A removable dome covers each wheel of a home robot. This part joins the dome to the body's thin skin. Positions are from the wheel's axis, and outward from the skin's outer face.

- Skin: 3 mm thick, with a round opening of 184 mm radius.
- Dome: its rim lies at 18 mm, 181 mm in radius outside and 178.3 mm inside, narrowing outward at 22 degrees.
- The dome has three spring clips, 14 mm wide, at 5, 90 and 175 degrees from level. Their arms lie at 167.8 mm radius, and the barbs reach 169.1 mm, hooking 2.3 mm behind the rim's plane. Each lets go at about 45 N.
- The dome and the round part of the skin's opening end level, 30 mm below the axis.
- A guard plate lies 6 mm inboard.
- The 280 mm wheel must come out through it, and the dome must not turn.
- Visible from outside. 100 a year.

The section has a spigot, a shoulder, a cone and an inward lip, an undercut shape that would need a complicated mould. For 100 a year I print it in PA12 powder, then sand and paint it, since it shows.

The spigot enters the skin's opening with 0.12 mm for glue, and a 1.5 mm shoulder, 0.4 mm off the skin's face, keeps it from going in too far. From there a wall tapers out to the dome's rim. A 3 mm high rim inside the dome's edge centres it with about 0.2 mm of play.

The inward lip is 2.4 mm thick, to suit the clips' hooks. Its edge is at 165 mm radius, cut back to 168 mm in three notches 14.5 mm wide. The barbs catch there, and the notches' sides keep the dome from turning. The 330 mm opening lets the wheel pass. The ring is cut off level, 30 mm below the axis, like the dome.

The model, in build123d:

```python
"""Cover ring. Bonded in the shell's side opening, up to its shoulder; its lip takes the cover's clips.
The origin is on the wheel's axis, in the plane of the dome's rim, 18 outward from the skin's outer face; z runs outward, and y is up."""

from build123d import *

PRINT_WALL = 2.4
BOND = 0.12  # glue gap between a formed skin and what is bonded to it
AXLE_Z = 140
FENDER_Z = 110
DRUM_X = 162
DRUM_R = 184
RING_IN, RING_OUT, RING_SHOULDER = 159, 180, 1.5  # inner end and plane of the dome's rim, from the robot's middle along the wheel's axis, as is DRUM_X, the skin's outer face; the shoulder lies 0.4 off that face
COVER_R = 181
COVER_WALL = 2.5
LIP_R, LIP_NOTCH = 168, 3  # the clips catch behind this lip, in notches that keep the cover from turning
CLIP_ANGLES, CLIP_W = (5, 90, 175), 14
FLANGE_EDGE = 0.6
FENDER_EDGE = Plane((0, FENDER_Z - AXLE_Z, 0), z_dir=(0, 1, 0))

length, outer, shoulder = RING_OUT - RING_IN, DRUM_R - BOND, DRUM_X + 0.4 - RING_OUT
spigot = COVER_R - COVER_WALL - 0.4
with BuildPart() as ring:
    with BuildSketch(Plane.YZ.rotated((0, 0, 180))):
        Polygon((outer - FLANGE_EDGE, -length), (outer, FLANGE_EDGE - length), (outer, shoulder), (DRUM_R + RING_SHOULDER, shoulder), (DRUM_R + RING_SHOULDER, shoulder + 1), (COVER_R, 0),
                (spigot, 0), (spigot - 1.3, 3), (spigot - 3, 3), (spigot - 3, 0), (LIP_R - LIP_NOTCH, 0),
                (LIP_R - LIP_NOTCH, -PRINT_WALL), (COVER_R - 2, -PRINT_WALL), (outer - PRINT_WALL, shoulder + 1), (outer - PRINT_WALL, -length), align=None)
    revolve(axis=Axis.Z)
    split(bisect_by=FENDER_EDGE)
    with BuildSketch():
        for angle in CLIP_ANGLES:
            Rectangle(COVER_R, CLIP_W + 0.5, rotation=angle, align=(Align.MIN, Align.CENTER))
        Circle(LIP_R, mode=Mode.INTERSECT)
    extrude(amount=-PRINT_WALL, mode=Mode.SUBTRACT)

result = ring.part
```
